A low tracked robot needs a cover over battery, electronics and air units. Datum: the floor and the robot's middle, x forward.
- Width between the frame's posts: 508 mm, including a rubber trim that adds 3 mm at each edge.
- Nose bar's rear face at x = 345; nothing behind x = -368. Units inside reach 317 mm high; the top stays under 350 mm.
- Beacon lens, 98 mm across, at x = 198, 126 mm to the near side.
- Supports underneath take M4 screws 48, 200 and 224 mm either side of the middle.
- Two frame screws, 125 mm high and 48 mm either side, are driven from behind through the tail.
- A 22 mm wide post stands at the middle of the nose, up to 209 mm.
- Heat must escape. One needed.

One strip of 1.5 mm 5052, 502 mm wide, covers tail, top and nose without a seam. It is cut flat, folded twice at the tail and rolled at 138 mm radius at the nose, then powder-coated. The top lies at 323 mm, which clears the units inside by 4.5 mm.

Holes of 4.5 mm let the heat out and keep bins and fingers away. Their 8 mm pitch is no accident: 48, 200 and 224 are all multiples of it, so the M4 screws use holes that are there anyway. Rows are 7 mm apart and staggered. The folds keep plain margins, because a bend through a row of holes would kink.

A 114 mm opening leaves at least 6 mm round the lens, even where the sheet begins to roll. Two 14 mm holes in the tail admit the key and the screw heads. A notch 30 mm wide and 60 mm long lets the lid drop over the post. Perforation stops short of each opening, so that a web remains.

CAD program (build123d, mm):

```python
"""Shell."""

import math
from functools import cache
from build123d import *
from build123d import SkipClean

NEAR, FAR = -1, 1
SIDES = (NEAR, FAR)
CUT = Mode.SUBTRACT
TRACK_ROUND = 1143
TRACK_T = 13
TRACK_LUGS = 21
CORD_DEEP = 2  # the belt has its length and its pitch at the cords, so far under its inner face
CLEAT_H = 10
LUG_PITCH = TRACK_ROUND / TRACK_LUGS
FINGERS = 12
PITCH_R = FINGERS * LUG_PITCH / (2 * math.pi)
WHEEL_R = PITCH_R - CORD_DEEP
AXLE_Z = WHEEL_R + TRACK_T + CLEAT_H
HALF_W = 254
SHELL_T, SHELL_TOP, SHELL_NOSE_X, SHELL_NOSE_R = 1.5, 323, 341, 138
SHELL_TAIL_Z, SHELL_NOSE_Z = 103, 152
CREASE_X, CREASE_Z, TAIL_LEAN, BROW_LEAN = -364, 249, 6, 8
SHELL_BEND_R, SHELL_MARGIN = 6, 8
TRIM_WALL = 3
SHELL_W = 2 * (HALF_W - TRIM_WALL)
MESH_D, MESH_PITCH, MESH_ROW, MESH_ACROSS = 4.5, 8, 7, 61
OPENING_D, BEACON_X, BEACON_Y = 114, 198, -126
ACCESS_D, NOTCH_W, NOTCH_L = 14, 30, 60  # round the two frame screws at the tail, and round the post at the nose
HOOP_Y = 48


def polar(r, angle):
    return Vector(r, 0).rotate(Axis.Z, angle)


def facing(at, way, along=(1, 0, 0)):
    """A place with its z along way."""
    return Plane(origin=at, x_dir=along, z_dir=way).location


def shell_corners(depth):
    """The corners of the line that lies so deep under the shell's outer face: tail edge, crease, brow, nose, nose edge."""
    low, high = math.radians(TAIL_LEAN), math.radians(BROW_LEAN)
    step = depth / math.cos((low + high) / 2)
    x, z = CREASE_X + step * math.cos((low - high) / 2), CREASE_Z + step * math.sin((low - high) / 2)
    top, nose = SHELL_TOP - depth, SHELL_NOSE_X - depth
    return [Vector(x + (z - SHELL_TAIL_Z) * math.tan(low), 0, SHELL_TAIL_Z), Vector(x, 0, z), Vector(x + (top - z) * math.tan(high), 0, top),
            Vector(nose, 0, top), Vector(nose, 0, SHELL_NOSE_Z)]


def bent_line(corners, radii):
    """Straights and bends in order along the corners."""
    edges, start = [], corners[0]
    for before, corner, after, r in zip(corners, corners[1:], corners[2:], radii):
        a, b = (corner - before).normalized(), (after - corner).normalized()
        leg = r * math.tan(math.radians(a.get_angle(b)) / 2)
        edges += [Edge.make_line(start, corner - a * leg), Edge.make_tangent_arc(corner - a * leg, a, corner + b * leg)]
        start = corner + b * leg
    return edges + [Edge.make_line(start, corners[-1])]


@cache
def shell_line():
    """The middle of the sheet: tail, crease, brow, fold, top, roll, nose."""
    bend = SHELL_BEND_R + SHELL_T / 2
    return bent_line(shell_corners(SHELL_T / 2), (bend, bend, SHELL_NOSE_R - SHELL_T / 2))


def on_shell(s):
    """The place in the middle of the sheet at s from its tail edge: x along it, z outward."""
    for edge in shell_line():
        if s <= edge.length + 1e-6:
            break
        s -= edge.length
    along = edge % (s / edge.length)
    return facing(edge @ (s / edge.length), along.cross(Vector(0, 1, 0)), along)


OPENING_S = sum(e.length for e in shell_line()[:4]) + BEACON_X - (shell_line()[4] @ 0).X
ACCESS_S = (AXLE_Z - SHELL_TAIL_Z) / math.cos(math.radians(TAIL_LEAN))
NOTCH_S = sum(e.length for e in shell_line()) - NOTCH_L
SHELL_OPENINGS = [(OPENING_S, BEACON_Y, OPENING_D), *((ACCESS_S, s * HOOP_Y, ACCESS_D) for s in SIDES)]


def perforated(s, y):
    """Whether a hole there leaves a web to every opening."""
    web = MESH_D / 2 + SHELL_T
    return all(math.hypot(s - at, y - across) > d / 2 + web for at, across, d in SHELL_OPENINGS) and (s < NOTCH_S - web or abs(y) > NOTCH_W / 2 + web)


@cache
def shell_rows():
    """The rows of holes: the stretch that each lies on, its middle from the tail edge, its width, and the y of its holes."""
    edges, rows = shell_line(), []
    for k in (0, 2, 4, 5, 6):
        start, length = sum(e.length for e in edges[:k]), edges[k].length
        count = round(length / MESH_ROW) if k == 5 else int((length - SHELL_MARGIN * (2 if k < 4 else 1)) / MESH_ROW)
        width = length / count if k == 5 else MESH_ROW
        start += (length - count * width) * {0: 0.5, 2: 0.5, 4: 1, 5: 0, 6: 0}[k]
        for i in range(count):
            s, across = start + (i + 0.5) * width, MESH_ACROSS - len(rows) % 2
            ys = [(j - (across - 1) / 2) * MESH_PITCH for j in range(across)]
            rows.append((k, s, width, tuple(y for y in ys if perforated(s, y))))
    return rows


def shell_strip(k, start, end, ys=()):
    """The sheet between two lengths from the tail edge, on stretch k, with one row of holes."""
    edge, before = shell_line()[k], sum(e.length for e in shell_line()[:k])
    path = edge.trim(max((start - before) / edge.length, 0), min((end - before) / edge.length, 1))
    with BuildPart() as strip:
        with BuildSketch(Plane(origin=path @ 0, x_dir=(0, 1, 0), z_dir=path % 0)):
            Rectangle(SHELL_W, SHELL_T)
        sweep(path=path)
        if ys:
            with Locations([on_shell((start + end) / 2) * Pos(0, y) for y in ys]):
                Cylinder(MESH_D / 2, 3 * SHELL_T, mode=CUT)
    return strip.part.solid()


@cache
def make_shell():
    """One sheet, perforated row by row, with plain margins at the two folds, a round opening over the beacon, two holes in the tail and a notch in the nose."""
    rim = [polar(OPENING_D / 2, a) for a in range(0, 360, 10)]
    opening = Solid.make_loft([Wire([Edge.make_spline([(on_shell(OPENING_S + p.X) * Pos(0, BEACON_Y + p.Y, z)).position for p in rim], periodic=True, parameters=list(range(len(rim) + 1)))])
                               for z in (-SHELL_T, SHELL_T)], ruled=True)
    cuts = [(OPENING_S - OPENING_D / 2, OPENING_S + OPENING_D / 2, [opening]),
            (ACCESS_S - ACCESS_D / 2, ACCESS_S + ACCESS_D / 2, [on_shell(ACCESS_S) * Pos(0, s * HOOP_Y) * Cylinder(ACCESS_D / 2, 3 * SHELL_T) for s in SIDES]),
            (NOTCH_S, NOTCH_S + NOTCH_L, [on_shell(NOTCH_S) * Box(2 * NOTCH_L, NOTCH_W, NOTCH_L, align=(Align.MIN, Align.CENTER, Align.CENTER))])]
    strips, first, start = [], {}, 0

    def lay(strip, low, high):
        tools = [tool for begin, finish, some in cuts if low < finish and high > begin for tool in some]
        strips.extend(strip.cut(*tools).solids() if tools else [strip])

    for k, edge in enumerate(shell_line()):
        end = start + edge.length
        for _, s, width, ys in (row for row in shell_rows() if row[0] == k):
            if s - width / 2 - start > 0.01:
                lay(shell_strip(k, start, s - width / 2), start, s - width / 2)
            if (k, ys) not in first:
                first[k, ys] = (s, shell_strip(k, s - width / 2, s + width / 2, ys))
            lay(first[k, ys][1].moved(on_shell(s) * on_shell(first[k, ys][0]).inverse()), s - width / 2, s + width / 2)
            start = s + width / 2
        if end - start > 0.01:
            lay(shell_strip(k, start, end), start, end)
        start = end
    with SkipClean():
        return strips[0].fuse(*strips[1:], glue=True, tol=0.001).solid()


result = make_shell()
```
